In a drone's over-centre latch a link ends in a cross pin that drops behind two fixed hooks, and this is that pin. From its centre the hooks bear from 6.5 to 11.2 mm out on each side, in cradles of 10 mm diameter, and the lever around it is 31.5 mm wide inside; a 6 mm shoulder screw crosses the pin at its centre and must slide in it, and a 12 mm washer with disc springs pushes on the side away from the hooks. The push is 950 N with the latch shut and 1300 N at its peak, the latch is worked by hand outdoors, greased, and 8,000 pins are needed a year.

The hooks fix the diameter: 9.95 mm, to lie in a 10 mm cradle. At 28 mm long the pin overhangs each hook by almost 3 mm, so it still bears fully when the link sits to one side, and it clears the lever.

The washer needs a flat seat, as on a round it would rock and load the springs on one edge. I mill a flat 14 mm long, 3.5 mm from the axis. The cross hole is 6.1 mm, so the screw slides.

That hole is the weak place. At 1300 N the bending there is about 3.8 N m on some 18 mm³, or about 210 MPa. Stainless 420 hardened and tempered to 34 HRC carries that several times over and resists wear in the cradles without plating.

It is turned from bar, with 0.5 mm chamfers that take the sharp edges off its ends, so they don't cut a hand.

CAD program (build123d, mm):

```python
"""Short pin."""

import math
from collections import namedtuple
from build123d import *

latch_pin_d = 10
head_flat, head_flat_width, head_flat_corner = 3.5, 14, 0.5  # on the link's head, seats the washer under the disc springs
X = Vector(1, 0, 0)
Z = Vector(0, 0, 1)
ALONG_Y = Plane((0, 0, 0), x_dir=(1, 0, 0), z_dir=(0, 1, 0))  # its sketch y is -z
PITCH = {3: 0.5, 4: 0.7, 5: 0.8, 6: 1, 8: 1.25}
Bore = namedtuple("Bore", "at along d depth kind", defaults=["drill"])


def oblong(x0, x1, y0, y1):
    return [(x0, y0), (x1, y0), (x1, y1), (x0, y1)]


def shrunk(outline, inset):
    """The outline, anticlockwise, with each side moved in."""
    points = [Vector(p) for p in outline]
    if sum(a.cross(b).Z for a, b in zip(points, points[1:] + points[:1])) < 0:
        points.reverse()
    inward = [Z.cross(b - a).normalized() for a, b in zip(points, points[1:] + points[:1])]
    corners = [p + (inward[i - 1] + inward[i]) * (inset / (1 + inward[i - 1].dot(inward[i]))) for i, p in enumerate(points)]
    return [(p.X, p.Y) for p in corners]


def prism(plane, outline, height, draft=0, radius=0, both=False):
    """An outline with round corners, extruded from a plane; its sides lean in by the draft."""
    lean = height * math.tan(math.radians(draft))
    levels = [(0, 0), (height, lean)] if draft else [(0, 0)]
    with BuildPart() as body:
        for z, inset in levels:
            with BuildSketch(Plane.XY.offset(z)) as sketch:
                Polygon(*shrunk(outline, inset), align=None)
                if radius:
                    fillet(sketch.vertices(), max(radius - inset, 0.5))
        if draft:
            loft(ruled=True)
            if both:
                mirror(about=Plane.XY)
        else:
            extrude(amount=height, both=both)
    return plane * body.part


def peg(at, along, d, length, draft=0):
    """A cylinder, or a cone that narrows by the draft."""
    plane = Plane(at, z_dir=along)
    if not draft:
        return Solid.make_cylinder(d / 2, length, plane)
    return Solid.make_cone(d / 2, d / 2 - length * math.tan(math.radians(draft)), length, plane)


def pilot_depth(hole):
    return hole.depth + 3 * PITCH[hole.d]


def drill(holes):
    """Cuts the holes from the part being built; under a blind thread the tap drill goes on."""
    cutters = [peg(h.at, h.along, h.d, h.depth) for h in holes]
    cutters += [peg(h.at, h.along, h.d - PITCH[h.d], pilot_depth(h)) for h in holes if h.kind == "blind tap"]
    add(cutters, mode=Mode.SUBTRACT)


latch_pin_shank = latch_pin_d - 0.05
short_pin_length = 28
short_pin_hole = Bore((-latch_pin_d / 2, 0, 0), X, 6.1, latch_pin_d)


def latch_pin(length, holes):
    with BuildPart() as pin:
        Cylinder(latch_pin_shank / 2, length)
        chamfer(pin.edges().filter_by(GeomType.CIRCLE), 0.5)
        drill(holes)
    return pin.part


with BuildPart() as pin:
    add(latch_pin(short_pin_length, [short_pin_hole]))
    add(prism(ALONG_Y, oblong(head_flat, latch_pin_d, -head_flat_width / 2, head_flat_width / 2), latch_pin_d, radius=head_flat_corner, both=True), mode=Mode.SUBTRACT)

result = pin.part
```
